Cables on the inside of a control cabinet's door run in two level plastic ducts, each 640 mm long, 30 mm high and 60 mm deep, and each duct needs a rail that carries it across the door; filled, it weighs up to 1 kg. The rail bears on two upright channels 25 mm wide, centred 342 mm to each side of the door's middle, which have holes for tapping screws of 5.5 mm, and the duct's floor has slots for screws of 4.8 mm at 190 mm to each side. As the door shuts, everything behind it must stay between the sides of a frame opening 712 mm wide; the inside is dry, and the yearly need is 200.

This is a light bracket with a long span. The duct's weight acts along the rail's height, so a flat strip on edge is enough: 10 N in the middle of 684 mm gives 10 x 684 / 4 = 1,710 N mm, and a section of 2 x 30 mm has 300 mm³, which makes 6 MPa. A fold would add work and gain nothing.

The height of 30 mm matches the duct, so the rail doesn't stand out above or below it. The length of 704 mm leaves 10 mm beyond each end screw and 4 mm to each side of the frame opening.

Holes of 6.5 mm at the ends give the 5.5 mm screws some play for welded uprights that stand slightly off. The duct's screws cut their thread straight into the 2 mm sheet, in holes of 3.9 mm.

I laser-cut it from galvanised sheet, which needs no further coating in a dry interior.

CAD program (build123d, mm):

```python
"""Cross rail."""

from build123d import *

CLEAR = 6.5
SMALL_PILOT = 3.9  # for tapping screws of 4.8
STIFFENER_X = 342
CROSS_W = 30
CROSS_T = 2
DUCT_SIZES = {  # length, width, depth
    "Riser duct": (1820, 95, 80), "Side duct": (575, 60, 80), "Head duct": (686, 75, 80), "Narrow duct": (530, 50, 80),
    "Wide duct": (590, 75, 80), "Stub duct": (200, 75, 80), "Upper bay duct": (696, 55, 60), "Lower bay duct": (676, 45, 60),
    "Door duct": (640, 30, 60)}
CUT = Mode.SUBTRACT


def facing(y):
    """Sketch plane in x and z; it extrudes toward the front."""
    return Plane.XZ.offset(-y)


def span(size, middle=0):
    return middle - size / 2, middle + size / 2


def grid(us, vs):
    return [(u, v) for u in us for v in vs]


def rounds(plane, points, d, depth, mode=Mode.ADD):
    with BuildSketch(plane) as circles:
        with Locations(*points):
            Circle(d / 2)
    extrude(circles.sketch, depth, dir=plane.z_dir, mode=mode)


def holes(plane, points, d, depth):
    rounds(plane, points, d, depth, CUT)


def pads(plane, points, w, h, depth, r=0, mode=Mode.ADD):
    with BuildSketch(plane) as outlines:
        with Locations(*points):
            RectangleRounded(w, h, r) if r else Rectangle(w, h)
    extrude(outlines.sketch, depth, dir=plane.z_dir, mode=mode)


CENTRE = [(0, 0)]


def duct_screws(kind):
    return span(DUCT_SIZES[kind][0] * 0.6 // 10 * 10)


with BuildPart() as rail:
    pads(facing(0), CENTRE, 2 * STIFFENER_X + 20, CROSS_W, -CROSS_T, 2)
    holes(facing(0), grid(span(2 * STIFFENER_X), [0]), CLEAR, -CROSS_T)
    holes(facing(0), grid(duct_screws("Door duct"), [0]), SMALL_PILOT, -CROSS_T)

result = rail.part
```
